This tray carries four power units in one corner of a robot's body. Coordinates in mm from the body's centre.

- It lies on three supports with M6 screws at (-330, 410), (-330, 530) and (-530, 480), and on the frame's ledge, whose inner edges are at x = -720 and y = 720.
- Keep inside x = -730 to -285 and y = 350 to 730.
- Each unit has two M4 screws from above: wheel driver (-645, 394) and (-645, 576); 24 V converter (-506, 650) and (-334, 650); 12 V converter (-681, 660) and (-559, 660); 5 V converter (-473, 470) and (-387, 470).
- The units weigh 2.4 kg together and shed heat through their bases.
- There is no reach underneath for nuts.
- Jolts from field driving. One a year.

Nobody can hold a nut below, so the tray itself must take the M4 threads. That sets the thickness: 4 mm gives one screw diameter of thread. With only 2.4 kg on it, strength asks for less.

I use aluminium 5052 because it spreads the converters' heat and keeps the body light. It is a flat plate, laser-cut, with the eight unit holes then tapped.

The plate runs from x = -728 to -300 and from y = 380 to 728, so 428 x 348 mm. Its two outer edges rest 8 mm on the frame's ledge, which supports the heavy units near the corner without further screws. The three fixing holes are 6.6 mm, so that the M6 screws still go in when the welded frame is slightly out. The corners are rounded to 8 mm.

The part in CadQuery (millimetres):

```python
"""Converter tray."""

import math
import cadquery as cq

CARRIER_X = 530  # from the body's centre to the frame tube under a tray's third M6 screw
TRAY_T, TRAY_EDGE, TRAY_BOLT_Y = 4, 728, 480
TRAYS = {  # inner corner, and the spacers under it
    "Converter tray": ((-300, 380), [(-330, 410), (-330, 530)]),
}
CASES = {  # length, width, height, terminals, fins
    "Wheel driver": (170, 60, 120, 7, 9),
    "Converter 24 V": (160, 100, 50, 4, 10), "Converter 12 V": (110, 70, 40, 3, 7), "Converter 5 V": (74, 74, 32, 3, 5),
}
MOUNTED = {  # case, x, y, turn
    "Converter tray": [("Wheel driver", -645, 485, 90), ("Converter 24 V", -420, 650, 0), ("Converter 12 V", -620, 660, 0), ("Converter 5 V", -430, 470, 0)],
}
CLEAR = {6: 6.6}


def polar(r, degrees):
    return r * math.cos(math.radians(degrees)), r * math.sin(math.radians(degrees))


def ears(case, x, y, turn):
    """Where a cased unit's two screws stand."""
    dx, dy = polar(CASES[case][0] / 2 + 6, turn)
    return [(x - dx, y - dy), (x + dx, y + dy)]


def tray_bolts(name):
    (x, y), spacers = TRAYS[name]
    return spacers + [(math.copysign(CARRIER_X, x), math.copysign(TRAY_BOLT_Y, y))]


name = "Converter tray"

x0, y0 = TRAYS[name][0]
x1, y1 = math.copysign(TRAY_EDGE, x0), math.copysign(TRAY_EDGE, y0)
tray = (
    cq.Workplane("XY")
    .box(abs(x1 - x0), abs(y1 - y0), TRAY_T, centered=(True, True, False))
    .edges("|Z")
    .fillet(8)
    .translate(((x0 + x1) / 2, (y0 + y1) / 2, 0))
    .faces(">Z")
    .workplane(origin=(0, 0, 0))
    .pushPoints(tray_bolts(name))
    .hole(CLEAR[6])
    .pushPoints([p for unit in MOUNTED[name] for p in ears(*unit)])
    .hole(4)
)

result = tray
```
